- Supports the high-pressure seal of a rotary water joint, and passes on the clamping force that holds the joint together.
- A steel shaft, 10 mm thick, turns through it at 2,500 rpm.
- Datum: the floor of a round recess, 40 across and 9.5 deep, with a 12 mm hole in its middle. The disc lies in it.
- A steel housing is clamped on top with 140 kN. It must rest on the disc alone and stay 0.5 clear of the recess's rim. Its seal pocket, 16 across, opens onto the disc.
- In the pocket a plastic ring and seal press on the disc with 2,800 bar of water behind them. They creep into any gap round the shaft.
- Leaked water runs past the shaft into the recess's hole.
- 12 a year; replaced with worn seals.

The disc has two tasks that pull apart: it must fit the shaft closely, yet not seize on it. Phosphor bronze runs against steel with only leaked water between them, and it bears the clamping force. It is a simple turned part.

It is 10 thick, so it stands 0.5 above the recess and the housing touches nothing else. The 140 kN spread over the face between 16 and 39.3 mm, about 1,010 mm2, which gives 138 MPa. Further in, between 10 and 16, the seal presses harder: 2,800 bar are 280 MPa. So the disc must be turned from hard-drawn bar that yields at 300 MPa or more. Cast or annealed phosphor bronze yields at 200 or less, and could be squeezed in onto the shaft.

The bore is 10.05, or 0.025 of gap all round. More would let the plastic creep out under pressure. For the same reason its upper edge stays sharp: a chamfer there would be a funnel for the seal. The lower edge has a chamfer of 0.3, which leads the shaft in.

Outside, the disc measures 39.9 and drops into its recess by hand. Both rims are chamfered, so that no burr holds it off the floor or the housing.

The part in build123d (millimetres):

```python
"""Backup disc. The floor of its recess is at z = 210, and the seal's side is up. Its bore is left sharp on the seal's side, where a chamfer would let the seal extrude."""

from build123d import *

BACKUP_Z = 210
SEAL_Z = 220
BACKUP_D = 40


def outline(*corners):
    """A polygon; a third number rounds that corner."""
    with BuildSketch() as shape:
        Polygon(*[tuple(c[:2]) for c in corners], align=None)
        for x, y, *radius in corners:
            if radius:
                fillet(shape.vertices().sort_by_distance((x, y, 0))[0], radius[0])
    return shape.sketch


def turned(*profile, mode=Mode.ADD):
    """Revolves a profile of (diameter, z) corners about z."""
    revolve(Plane.XZ * outline(*[(d / 2, *rest) for d, *rest in profile]), Axis.Z, mode=mode)


rim = BACKUP_D - 0.1
with BuildPart() as disc:
    turned((10.65, BACKUP_Z), (rim - 0.6, BACKUP_Z), (rim, BACKUP_Z + 0.3), (rim, SEAL_Z - 0.3), (rim - 0.6, SEAL_Z), (10.05, SEAL_Z), (10.05, BACKUP_Z + 0.3))

result = disc.part
```
